A 150 W xenon lamp stands in a sheet-metal house whose right side is open. Close that side, let the cooling air out, and carry the outer case. 600 a year.

Datum: bench top, at the middle of the opening; y to the rear, z up, in mm.

- The opening is 128 wide, with flanges reaching y = ±82 and z = 198. They have M3 press nuts at y = ±75, z = 29 and 179.
- The case's inner face is 6 mm outside the flanges. Its M4 screws come at y = -52 and 38, z = 24 and 109. Stock press-in standoffs, 6 mm long with a 7.1 mm body, suit them.
- Air, about 25 m3/h, leaves through a foam duct, 117 x 50 inside, centred on y = 0, z = 147.
- A 2.5 mm hex key must pass at y = -58, z = 54.7 and 89.3, slanting 52 degrees from square in the level plane.

Fingers must stay out, and the lamp's direct light and ultraviolet must stay in. A separate baffle, a trough 20 mm deep, is spot-welded to the plate's inner face and hides the arc from the air's way out. Its foot lies flat on the plate from z = 101 to 120, with 8 mm holes round the upper standoffs.

The case's cover is earthed. The lower two M4 screws hold it, and through them the plate takes its earth. The upper two hold the case's hatch, which takes its earth from the plate. All four have serrated washers under their heads, which bite through the case's paint.

A flat plate does all of this except hold back the light: the arc would shine out through the air slots, so the plate must never be used without its baffle. It is laser-cut from 1.2 mm DC01 steel, which stands the lamp's heat and ultraviolet, and coated matt black. At 164 x 194 mm it covers the flanges to 3 mm below their top.

The air leaves through twelve slots of 55 x 4 mm, about 2,600 mm2. At 25 m3/h that is 2.7 m/s, slow enough for a small fan. A finger can't enter a 4 mm slot. The field is 115 x 44 mm and lies within the duct's opening.

Four 7.1 mm holes take the standoffs, so the case screws pull against this plate and the case keeps its distance. The M3 holes are 3.8 mm, for play between two sheet parts.

The earth runs from the cover through the lower washers, screws and standoffs to the plate, and on through the upper ones to the hatch. It is metal to metal all the way, as the standoffs are pressed into the steel and their threads kept free of coating. The M3 screws, whose heads sit on the coating, needn't carry it.

The key's openings are slots of 7 x 4 mm. A 2.5 mm hexagon is 2.9 mm over its corners. Slanted at 52 degrees through 1.2 mm of sheet it needs 6.3 mm of width.

The part in CadQuery (millimetres):

```python
"""Lamp shield, drawn where it stands in the whole product: the brief's datum lies at y = -118, z = 76, and the flanges' outer face at x = 297.8."""

from math import atan2, cos, degrees, radians, sin
import cadquery as cq

HALF_W = 305
TOP = 275
THIN, THICK, WALL = 1.2, 2, 3
CEILING = TOP - THIN
HATCH_LOW = 176  # lower edge of the case's hatch, which the upper two M4 screws hold
PLINTH_LOW = 18
PAN = PLINTH_LOW + WALL
DECK = PAN + THICK
POST_H = 45
BENCH_T, AXIS = 8, 72
BENCH_LOW = DECK + POST_H
BENCH = BENCH_LOW + BENCH_T
GRATING_Y, EXCITER_X = 215, 106
SLIT_Y = -190
SLIT_SPAN = 80
SPREAD = degrees(atan2(SLIT_SPAN, -SLIT_Y))
ADJUST_R = 20
MIRROR_OUT = 23
ADJUSTERS = [(ADJUST_R * sin(radians(a)), AXIS + ADJUST_R * cos(radians(a))) for a in (90, 210, 330)]
ENTRANCE = cq.Vector(EXCITER_X + SLIT_SPAN, GRATING_Y + SLIT_Y, BENCH)
TO_LAMP, OFF_AXIS = cq.Vector(sin(radians(SPREAD)), -cos(radians(SPREAD)), 0), 30
COLLECTOR = ENTRANCE + TO_LAMP * 172
MIRROR = cq.Plane(
    cq.Location(COLLECTOR)
    * cq.Location((0, 0, 0), (0, 0, 1), 180 + SPREAD + OFF_AXIS / 2)
    * cq.Location((0, MIRROR_OUT, 0))
)
HOUSE_X, HOUSE_Y = (163, HALF_W - THIN - 6), (-182, -54)  # 40 of air round the anode, for the igniter's 30 kV
SHIELD_SCREWS = [(y, z) for y in (HOUSE_Y[0] - 11, HOUSE_Y[1] + 11) for z in (105, 255)]
SIDE_SCREWS = [(y, z) for z in (HATCH_LOW + 9, 100) for y in (-170, -80)]
EXHAUST = (sum(HOUSE_Y) / 2, 223)
EXHAUST_SLOTS = ((60, 8), (2, 6), (55, 4))


def keyholes(x):
    """Where a hex key on two of the collecting mirror's screws crosses a wall: the lamp is aligned lit, with all covers on."""
    way = MIRROR.yDir
    heads = [MIRROR.toWorldCoords((u, 0, z)) for u, z in ADJUSTERS[1:]]
    return [(p.y + way.y * (x - p.x) / way.x, p.z) for p in heads]


span = (HOUSE_X[1], HOUSE_X[1] + THIN)
low, high = (HOUSE_Y[0] - 18, BENCH + 1), (HOUSE_Y[1] + 18, CEILING - 3)
pitch, count, size = EXHAUST_SLOTS

result = (
    cq.Workplane("YZ", origin=(span[0], 0, 0))
    .moveTo(*low)
    .rect(high[0] - low[0], high[1] - low[1], centered=False)
    .extrude(THIN)
    .pushPoints(SHIELD_SCREWS)
    .circle(3.8 / 2)
    .cutBlind(THIN)
    .pushPoints(SIDE_SCREWS)
    .circle(7.1 / 2)
    .cutBlind(THIN)
    .pushPoints(keyholes(sum(span) / 2))
    .slot2D(7, 4)
    .cutBlind(THIN)
    .center(*EXHAUST)
    .rarray(*pitch, *count)
    .slot2D(*size)
    .cutBlind(THIN)
)
```
